Between a robot's axle and its plastic wheel disc we need a piece that passes on 3.0 N m at most, in both directions, and keeps the wheel on. Measure from the outer face of the axle's last bearing, with z outward.

The axle's end is 11.97 mm across and runs on past z = 20. A 4 mm hole goes across it at z = 8. Close to the bearing the space is tight. Its inner ring is 19.2 mm across, a circlip leaves 24.4 mm free, and the fixed housing, 38 mm across, ends at z = 3.5.

The disc's web lies at z = 12. It has a 12 mm bore and six holes for M4 screws on a 25 mm circle, which reach 6 mm beyond it. Wheels are changed in classrooms, with the hub staying on the axle. The wheel bears up to 150 N. A robot has two wheels; 100 pieces a year.

The fixed parts leave a stepped shape, which turns easily from 6061 bar. A boss 18 mm across and 4 mm long goes through the circlip and meets only the bearing's inner ring. A flange 34 mm across and 8 mm thick follows. It runs 0.5 mm clear of the housing and ends at the disc's web.

The torque comes through a 4 mm spring pin across hub and axle, which also holds the hub lengthwise. At the axle's surface 3.0 N m is 250 N on each side of the pin, a small load for it. A set screw alone would hold by friction and could slip when the wheel reverses.

Six M4 threads go through the flange, which gives the screws their full 6 mm. The pin's hole runs midway between two of them and leaves 2.2 mm of metal to each. The wheel comes off with six screws, and the pin stays where it is.

CAD program (FreeCAD, mm):

```python
"""Hub."""

import math
import FreeCAD as App
import Part
from FreeCAD import Vector

WHEEL_W = 25
TRACK = 300
DISC_BORE = 12
DISH_DEPTH = 7
WEB_T = 8
RECESS_DEPTH = WHEEL_W - DISH_DEPTH - WEB_T
WHEEL_SCREWS = 6
WHEEL_PCD = 25
MOTOR_L = 100
MOTOR_GAP = 6  # between the backs of the robot's two motors
MOTOR_X = MOTOR_GAP / 2 + MOTOR_L
BRACKET_T = 4
HOUSING_X = MOTOR_X + BRACKET_T
BEARING_W = 7
SHOULDER_L, SPACER_L = 10.5, 4
BEARING_STACK = 2 * BEARING_W + SPACER_L
HUB_X = HOUSING_X + SHOULDER_L + BEARING_STACK
DISC_X = (TRACK - WHEEL_W) / 2
HUB_D, HUB_BOSS_D, HUB_FLANGE_L = 34, 18, 8
HUB_L = DISC_X + RECESS_DEPTH - HUB_X
HUB_PIN_D = 4
HUB_PIN_AT = HUB_L - HUB_FLANGE_L / 2
EDGE = 0.5  # lead-in chamfers


def circle_of(diameter, count, first=0):
    turns = [math.radians(first + 360 * k / count) for k in range(count)]
    return [(diameter / 2 * math.cos(a), diameter / 2 * math.sin(a)) for a in turns]


def half_section(points):
    """The section of a round piece from (diameter, z) points, to revolve about z."""
    corners = [Vector(d / 2, 0, z) for d, z in points]
    return Part.Face(Part.makePolygon(corners + corners[:1]))


def holes(points, diameter):
    """Through holes along z, to cut from the part."""
    return [Part.makeCylinder(diameter / 2, HUB_L + 2, Vector(x, y, -1)) for x, y in points]


hub = half_section([
    (DISC_BORE + 2 * EDGE, 0),
    (HUB_BOSS_D - 2 * EDGE, 0),
    (HUB_BOSS_D, EDGE),
    (HUB_BOSS_D, HUB_L - HUB_FLANGE_L),
    (HUB_D, HUB_L - HUB_FLANGE_L),
    (HUB_D, HUB_L),
    (DISC_BORE, HUB_L),
    (DISC_BORE, EDGE),
]).revolve(Vector(0, 0, 0), Vector(0, 0, 1), 360)
hub = hub.cut(holes(circle_of(WHEEL_PCD, WHEEL_SCREWS), 4))  # M4
hub = hub.cut(Part.makeCylinder(HUB_PIN_D / 2, HUB_D + 2, Vector(0, -HUB_D / 2 - 1, HUB_PIN_AT), Vector(0, 1, 0)))

result = hub
Part.show(result)
```
